Design the line connection for the top of a surge arrester. The customer's clamp grips a 30 mm round and needs 80 mm of clear length.

Below, it screws into an aluminium end fitting through a 2 mm cover with a 20.8 mm hole. From the fitting's top face, a 21 mm counterbore goes 4 mm deep, then an M20 × 2.5 thread runs down to 43 mm. At least 30 mm of thread must engage. It is tightened with 100 N m.

The conductor can pull sideways with 540 N at the upper end. A station fault sends 40 kA through for 0.2 s. A crane also lifts the whole 40 kg arrester by this part. It is outdoors and live, so avoid sharp edges. Volume is 2,000 a year.

Drawn 6061-T6 bar of 30 mm already has the clamp's diameter, so only the shank is turned down. The stud is 110 mm high. Its lower 80 mm stay round for the clamp; the top 30 mm have flats 24 mm apart for the spanner.

A 9 mm cross hole through the flats takes an 8 mm bolt for lifting. Standard shackles with so thin a pin do not span the flats.

A 1 mm chamfer on the top rim alone would leave the edges of the flats and both mouths of the cross hole sharp. The rim's chamfer is therefore 3.5 mm: it reaches 0.5 mm past the flats and breaks their top edges too. The long edges of the flats, the rims of the steps below them and the mouths of the hole are broken by 0.5 mm.

The shank is 40 mm long. Its thread stops 4 mm below the shoulder, inside the counterbore, so no groove weakens the neck. About 32 mm of full thread engage.

The M20 thread has 245 mm² and heats by about 105 K at 40 kA. An M16 would have 157 mm² and heat at least 2.4 times as much, enough to soften the alloy. Even without support from the shoulder, the sideways pull would bend the thread's root to only about 130 MPa. Tightening adds roughly 100 MPa, and the sum stays below the yield of about 275.

The model, in build123d:

```python
"""Terminal, upright. Z = 0 is the shoulder, which rests on the cover, 2 mm above the fitting's top face."""

from build123d import *

THREAD = 20
STUD_D, STUD_H, STUD_CHAMFER = 30, 110, 3.5  # the chamfer reaches past the flats and breaks their top edges
EDGE = 0.5
FLATS = 24
FLAT_H = 30
EYE_D, EYE_Z = 9, 92
SHANK_L = 40
SHANK_CHAMFER = 2
UP = (Align.CENTER, Align.CENTER, Align.MIN)
DOWN = (Align.CENTER, Align.CENTER, Align.MAX)

with BuildPart() as head:  # the flats; the clamp's round swallows their lower part
    Cylinder(STUD_D / 2, STUD_H, align=UP)
    with GridLocations(0, FLATS + STUD_D, 1, 2):
        Box(STUD_D, STUD_D, STUD_H, align=UP, mode=Mode.SUBTRACT)
    chamfer(edges().filter_by(Axis.Z), EDGE)
    top_r = STUD_D / 2 - STUD_CHAMFER
    Cone(top_r + STUD_H, top_r, STUD_H, align=UP, mode=Mode.INTERSECT)  # the top chamfer, at 45 degrees

with BuildPart() as terminal:
    Cylinder(STUD_D / 2, STUD_H - FLAT_H, align=UP)
    chamfer(edges().sort_by(Axis.Z)[-1], EDGE)
    add(head.part)
    Cylinder(THREAD / 2, SHANK_L, align=DOWN)
    chamfer(edges().sort_by(Axis.Z)[0], SHANK_CHAMFER)
    with Locations(Location((0, 0, EYE_Z), (90, 0, 0))):
        Hole(EYE_D / 2)
    chamfer(edges().filter_by(GeomType.CIRCLE).sort_by(SortBy.RADIUS)[:2], EDGE)  # the mouths are the smallest circles

result = terminal.part
```
